In the flat black ABS top cover of a robot's base is a service opening, 260 x 350 mm with 12 mm corner radii, above fuses and contactors. Its lid must keep out dust and dropped screws. The cover has four M4 inserts round the opening, at 220 x 370 mm about the same centre. The lid is lifted straight up through an opening of 320 x 410 mm, with 22 mm corner radii, in the floor of the deck above. Nobody can step on it, and the bay grows warm in use. One to a robot, 200 a year.

The lid is a flat sheet that has to cover one opening and pass through another. It laps the lower one by 20 mm all round, so it measures 300 x 390 mm; that leaves 10 mm a side on the way up.

It is routed from 3 mm ABS, the cover's own material, so both grow alike as the bay warms and the screws aren't dragged sideways. The colour matches without paint. A laser won't do for the cutting: it melts the edge of ABS and drives off poisonous hydrogen cyanide.

Four 4.5 mm holes at 220 x 370 mm meet the inserts. They lie 10 mm outside the opening and 10 mm inside the lid's edge. The long edges have no screws between them and simply lie on the cover, which is enough against dust and falling screws.

CAD program (CadQuery, mm):

```python
"""Hatch lid. Lifts out through the belly pan once the deck cover and the pan's lid are off; fuses, contactors and wheel drives lie straight below it."""

import cadquery as cq

SIDES = (-1, 1)  # left and right, or front and rear
CLEAR = {3: 3.4, 4: 4.5, 5: 5.5, 6: 6.6, 8: 9, 10: 11, 12: 13.5}
HATCH, HATCH_R, HATCH_LAP, HATCH_T, HATCH_HOLES = (260, 350), 12, 20, 3, (220, 370)  # service opening over the switchgear


def corners(length, width, centre=(0, 0)):
    return [(centre[0] + i * length / 2, centre[1] + j * width / 2) for i in SIDES for j in SIDES]


lid = (
    cq.Workplane("XY")
    .box(*[size + 2 * HATCH_LAP for size in HATCH], HATCH_T, centered=(True, True, False))
    .edges("|Z")
    .fillet(HATCH_R)
    .faces(">Z")
    .workplane(origin=(0, 0, HATCH_T))
    .pushPoints(corners(*HATCH_HOLES))
    .hole(CLEAR[4])
)

result = lid
```
